Circuit boards enter and leave our machine through an opening in each side panel. Just above their path a ball screw and its nut run at 1.5 m/s. Someone reaching in must not get to them.

Take x from the machine's middle, y from the opening's centre, z from the floor. The side panel's inner face is at x = 788.5; above the opening its edge turns in as a lip, to x = 776, at z = 941 to 942.5 and y = -405 to 405. The iron wall inside has its face at x = 639 at the deck, z = 685, and leans back to 634 at z = 942, the top of its window for the boards, which is 786 mm wide at the deck and 770 at the top; the deck ends at x = 745. Two 40 mm frame tubes stand beside the opening, 822 mm apart, from x = 748.5 to 788.5. Conveyor, boards and the parts on them fill the space up to z = 933. The moving nut's lowest point is z = 970.

Reckon with 30 N from a hand pushing up. Two per machine, 300 a year.

The safest guard is a lining that leaves only the board's path open: a roof with two side walls, bent from one 2 mm sheet. The deck closes it below but for 43 mm at the side panel.

It is 822 mm wide outside, so it fits between the frame tubes and can be welded to them. The roof's top lies at z = 947, its underside 12 mm above the tallest parts and 2.5 mm above the side panel's lip. The walls end at z = 695, 10 mm over the deck. Its length of 145 mm leaves 2.5 mm at the side panel and 2 mm at the foot of the iron wall, growing to about 7 mm at the roof because that wall leans.

The roof is long and thin. If it were flat, 30 N in the middle would bow it about 4 mm if the corners hold stiff and 17 mm if they don't help at all. The nut runs 23 mm above.

Its own weight, 18 N in steel, would bow a flat roof down 1.3 mm with stiff corners and 6.5 mm without their help. With its top at z = 945 that would leave 8.7 to 3.5 mm over the parts, and the middle would hang 0.8 to 6 mm too low for the side panel's lip to slide in under it. So the roof lies 2 mm higher, and both its long edges are turned up by 10 mm, which makes it 17 times as stiff. They end 20 mm before the tunnel's sides, to leave room for bending the corners. Even without the corners' help the roof sags less than 0.5 mm, clears the lip by 2 mm and gives about 1 mm under the hand; the turned-up edges stay 13 mm below the nut.

CAD program (FreeCAD, mm):

```python
"""Board tunnel. It lines a board opening from the side panel to the iron wall, and so shuts off the ball screw above it."""

import FreeCAD as App
import Part
from FreeCAD import Vector

TUBE = 40
JAMB_Y = (-376, 486)
TUNNEL_X, TUNNEL_Z, TUNNEL_T = (641, 786), (695, 947), 2
EDGE_HIGH, EDGE_SHORT = 10, 20  # the roof's turned-up edges: height above it, and how far before the tunnel's sides they end
RIGHT = Vector(1, 0, 0)
BACK = Vector(0, 1, 0)


def box(x, y, z):
    """A box from its spans."""
    return Part.makeBox(x[1] - x[0], y[1] - y[0], z[1] - z[0], Vector(x[0], y[0], z[0]))


def rounded(block, axis, height, radius):
    """The box with its two edges along the axis at that height rounded."""
    edges = [
        e for e in block.Edges
        if abs(e.CenterOfMass.z - height) < 1e-6
        and abs(e.tangentAt(e.FirstParameter).dot(axis)) > 0.99
    ]
    return block.makeFillet(radius, edges)


half, (low, top) = (JAMB_Y[1] - JAMB_Y[0] - TUBE) / 2, TUNNEL_Z
(left, right), under, edge = TUNNEL_X, top - TUNNEL_T, half - EDGE_SHORT
inner = half - TUNNEL_T

outside = rounded(box(TUNNEL_X, (-half, half), (low, top)), RIGHT, top, 2 * TUNNEL_T)
inside = rounded(box(TUNNEL_X, (-inner, inner), (low, under)), RIGHT, under, TUNNEL_T)
tunnel = outside.cut(inside)

# Turned-up edges keep the roof from sagging; each has a relief at both ends.
end = edge + TUNNEL_T
for a, b in ((left, left + 2 * TUNNEL_T), (right - 2 * TUNNEL_T, right)):
    tunnel = tunnel.cut(box((a, b), (-end, end), (under, top)))

outside = rounded(box(TUNNEL_X, (-edge, edge), (under, top + EDGE_HIGH)), BACK, under, 2 * TUNNEL_T)
inside = rounded(box((left + TUNNEL_T, right - TUNNEL_T), (-edge, edge), (top, top + EDGE_HIGH)), BACK, top, TUNNEL_T)
tunnel = tunnel.fuse(outside.cut(inside)).removeSplitter()

result = tunnel
Part.show(result)
```
